Two small accumulators smooth the pressure and return lines of a hydraulic test robot. They need a base that stands in the middle of the machine and connects them.

- Accumulators: 106 mm across, 2 kg each, upright on G1/2 studs. One is on 160 bar; the other is on the return. The base is proved at 240 bar without them.
- The two circuits must stay apart. Each needs two G3/8 connections, on opposite sides.
- The base stands on a slotted steel bed and is held by one M24 bolt, whose nut (36 mm across flats) must be reached from above with the accumulators in place.
- Up to 23 L/min passes through the return side.
- Three a year; oil drips are likely.

A solid block with drilled passages needs no pipes or welds, and at three a year it is quickly milled from bar. C45 holds the 240 bar threads easily and gives the tall accumulators a heavy foot. It is blackened.

The block is 275 x 70 x 50 mm. The G1/2 ports are 125 mm apart, which leaves 19 mm between the accumulators. Under each, a 12 mm hole goes down 30 mm and meets a 10 mm cross passage, 22 mm above the bed, with a G3/8 port at either end. The passages run across the block, so the two circuits never meet, and return oil can flow straight through.

One end reaches out as an ear with a 26 mm hole for the bolt. The hole is 82.5 mm from the nearer accumulator's centre, so 29.5 mm remains from the bolt's centre to its side. The nut's corners need 21 mm, and a socket still goes on from above.

The part in FreeCAD (millimetres):

```python
"""Accumulator block."""

import FreeCAD as App
import Part
from FreeCAD import Vector

DOWN = Vector(0, 0, -1)
SIDES = (1, -1)
# Threads: d, pitch, core
G38 = (16.66, 1.337, 15)
G12 = (20.96, 1.814, 19)
STUD = {G38: 12, G12: 14}  # stud lengths, ISO 1179


def drilled(at, way, d, depth):
    return [Part.makeCylinder(d / 2, depth, at, way)]


def tapped(at, way, thread, depth):
    d, pitch, core = thread
    return drilled(at, way, core, round(depth + 2 * pitch, 1)) + drilled(at, way, d, depth)


def port(at, way, thread, d=0, depth=0):
    """An ISO 1179 oil port, and the drilling behind it."""
    pitch = thread[1]
    return tapped(at, way, thread, round(STUD[thread] + 1.5 * pitch, 1)) + (drilled(at, way, d, depth) if d else [])


BED_HOLE = 26
STORE_L, STORE_W, STORE_H, STORE_PITCH, STORE_PORT_Z = 200, 70, 50, 125, 22
STORE_EAR, STORE_BOLT = 75, -145  # the bed's bolt stands on an ear, clear of the accumulators

STORE_HOLES = []
for s in SIDES:
    STORE_HOLES += port(Vector(s * STORE_PITCH / 2, 0, STORE_H), DOWN, G12, 12, STORE_H - STORE_PORT_Z + 2)
STORE_HOLES += drilled(Vector(STORE_BOLT, 0, STORE_H), DOWN, BED_HOLE, STORE_H)
for a in SIDES:
    for b in SIDES:
        STORE_HOLES += port(Vector(a * STORE_PITCH / 2, b * STORE_W / 2, STORE_PORT_Z), Vector(0, -b, 0), G38)
    # one drilling joins the two side ports
    STORE_HOLES += drilled(Vector(a * STORE_PITCH / 2, STORE_W / 2, STORE_PORT_Z), Vector(0, -1, 0), 10, STORE_W)

block = Part.makeBox(STORE_L + STORE_EAR, STORE_W, STORE_H, Vector(-STORE_L / 2 - STORE_EAR, -STORE_W / 2, 0))
for hole in STORE_HOLES:
    block = block.cut(hole)

result = block.removeSplitter()
Part.show(result)
```
